When a robot's turret turns too far, a round buffer under it must strike something solid on the fixed base, and this part is what it strikes. The base offers a slot 30.2 mm wide and 3 mm deep, open at both ends and pointing at the turret's axis, with its middle 174 mm from that axis; from the middle, M12 threads lie 12 mm inward and 22 mm outward, right through a 22 mm wall. The buffer, 44 mm across, circles at 152 mm radius with its lower end 55 mm above the slot's floor, must stay free over ±165° from the far side, and presses with 8.3 kN at the motor's peak torque; in a crash at full speed it strikes with about 25 kN, at which its own 24 mm steel pin bends. A 6 mm pin dropped from the turret 32 mm inward of the middle must find the zero position here; the part may be 95 mm high, and 300 are made a year.

The blow comes high up and across the slot, so the part has to resist tipping. I saw it from bright-drawn 80 x 30 mm S235 bar, 78 mm high, so 23 mm of the buffer's height meets it. At 30 mm wide it fits the slot, which takes the side force, and contact comes at 166°. Hot-rolled bar can be thicker than the slot is wide.

The force acts about 66 mm up: in a crash, 25 kN × 66 mm = 1650 N m. The bar then bears about 140 N/mm² at its foot, and S235 yields at 225. Tipping over an edge 15 mm from the screws pulls each M12 with 55 kN, about 650 N/mm² in the thread. Screws of class 12.9 hold that; class 8.8 would stretch. The buffer's pin hardens as it bends and the force climbs, so these screws are renewed with it after a crash.

Their heads are sunk 28 mm, so M12 x 70 screws reach 20 mm into the base. The reamed 6 mm hole for the zero pin is 10 mm deep in the top face. The screws' 13.5 mm holes let the block slide 0.75 mm either way along the slot, so the screws are tightened last, with the turret on and the pin in this hole. The upright edges are rounded to 3 mm.

The part in FreeCAD (millimetres):

```python
"""Stop block."""

import FreeCAD as App
import Part
from FreeCAD import Vector

CLEARANCE = {3: 3.4, 4: 4.5, 5: 5.5, 6: 6.6, 8: 9, 10: 11, 12: 13.5, 16: 18}  # ISO 273
COUNTERBORE = {3: 6.5, 4: 8, 5: 10, 6: 11, 8: 15, 10: 18, 12: 20}
PIN = 6


def screws(
    seat,
    spots,
    d,
    grip,
    sunk,  # depth of the counterbore
):
    """A pattern of screws: the face under their heads, and the grip from there to the tapped piece."""
    cuts = []
    for x, y in spots:
        cuts.append(Part.makeCylinder(CLEARANCE[d] / 2, grip, Vector(x, y, seat - grip)))
        cuts.append(Part.makeCylinder(COUNTERBORE[d] / 2, sunk, Vector(x, y, seat)))
    return cuts


def pin_hole(face, depth):
    """Reamed holes for dowels or for the zero pin."""
    return Part.makeCylinder(PIN / 2, depth, face - Vector(0, 0, depth))


BOX_TOP = 134
STOP_SIZE, STOP_FACE = (80, 30, 78), Vector(174, 0, BOX_TOP + 3)
STOP_SCREWS = screws(50, ((-12, 0), (22, 0)), 12, 50, sunk=28)
ZERO_1_AT = 142  # a pin drops through the turret's tail into the stop block
STOP_ZERO = pin_hole(Vector(ZERO_1_AT - STOP_FACE.x, 0, STOP_SIZE[2]), 10)

stop = Part.makeBox(*STOP_SIZE, Vector(-STOP_SIZE[0] / 2, -STOP_SIZE[1] / 2, 0))
upright = [e for e in stop.Edges if e.BoundBox.ZLength > STOP_SIZE[2] / 2]
stop = stop.makeFillet(3, upright)
for hole in STOP_SCREWS + [STOP_ZERO]:
    stop = stop.cut(hole)

result = stop.removeSplitter()
Part.show(result)
```
